- Face of a burette's control panel: the user presses four keys through it. Poured titrant must not get in at the keys or the display.
- It is bonded into a flat recess, 107.4 × 85.4 mm and 0.3 mm deep, and should end flush. Datum: on the recess's floor, 0.2 mm inside the middle of its lower edge; y runs up the slope.
- Key switches: round buttons, 3.5 mm across, at x = ±32, y = 10.1 and 26.1. Their tops stand 0.6 mm above the floor. They move 0.25 mm and click at 2.6 N after about 0.1 mm. Through this part the click should stay below 3.5 N.
- Display: a lens, 73 × 45 mm, lies flush with the floor, centred at y = 61. The view needed is 62 × 31 mm.
- Knob: a round dam, 9.6 mm across, rises at x = 0, y = 21.5. The knob above it is 27 mm wide.
- Dilute acids and alkalis, ethanol wipes, 10 to 30 °C; 2,000 a year.

Separate key caps would each leave a gap for liquid. Here the keys are part of one unbroken film, and only the display and the knob have openings.

The buttons stand 0.6 mm above the recess's floor, so a flat film would be pushed up and strain its bond. Each key is therefore a pillow raised by 0.6 mm: its underside just touches the button, and there is room for the 0.25 mm of travel.

A pillow's top is 21.6 × 13.2 mm, wide enough for a fingertip and soft enough to bend. In PET 0.3 mm thick I estimate 4.5 N/mm, which adds 0.1 × 4.5 = 0.45 N, so the click comes at a little over 3 N. The sides slope at 45°, and 1.6 mm of flat film remains between upper and lower keys.

PET film bears splashes and ethanol. The pillows are formed warm over a plate; then the outline and openings are routed.

The display's opening leaves at least 5.5 mm of film bonded to the lens all round. The knob's hole is 10 mm, 0.2 mm clear of the dam.

The part in CadQuery (millimetres):

```python
"""Fascia."""

import cadquery as cq

FACE_W, FACE_L, FACE_T = 107, 85, 0.3
SCREEN = (62, 31)
SCREEN_Y = 61
KEY, KEYS = (21.6, 13.2), [(x, y) for y in (26.1, 10.1) for x in (-32, 32)]
KEY_RISE, KEY_CORNER = 0.6, 1.5  # the keys are pillows in the unbroken film
KNOB_Y = 21.5
FASCIA_HOLE = 10


def pillows(z):
    outline = (
        cq.Sketch()
        .push(KEYS)
        .rect(*[size + 2 * KEY_RISE for size in KEY])
        .reset()
        .vertices()
        .fillet(KEY_CORNER + KEY_RISE)
    )
    return cq.Workplane("XY", origin=(0, 0, z)).placeSketch(outline).extrude(KEY_RISE, taper=45)


screen = (
    cq.Workplane("XY", origin=(0, SCREEN_Y, 0))
    .rect(*SCREEN)
    .extrude(FACE_T)
    .edges("|Z")
    .fillet(1)
)
knob_hole = cq.Workplane("XY", origin=(0, KNOB_Y, 0)).circle(FASCIA_HOLE / 2).extrude(FACE_T)

film = (
    cq.Workplane("XY", origin=(0, FACE_L / 2, 0))
    .rect(FACE_W, FACE_L)
    .extrude(FACE_T)
    .edges("|Z")
    .fillet(1.5)
    .cut(screen)
    .cut(knob_hole)
    .union(pillows(FACE_T))
    .cut(pillows(0))
)

result = film
```
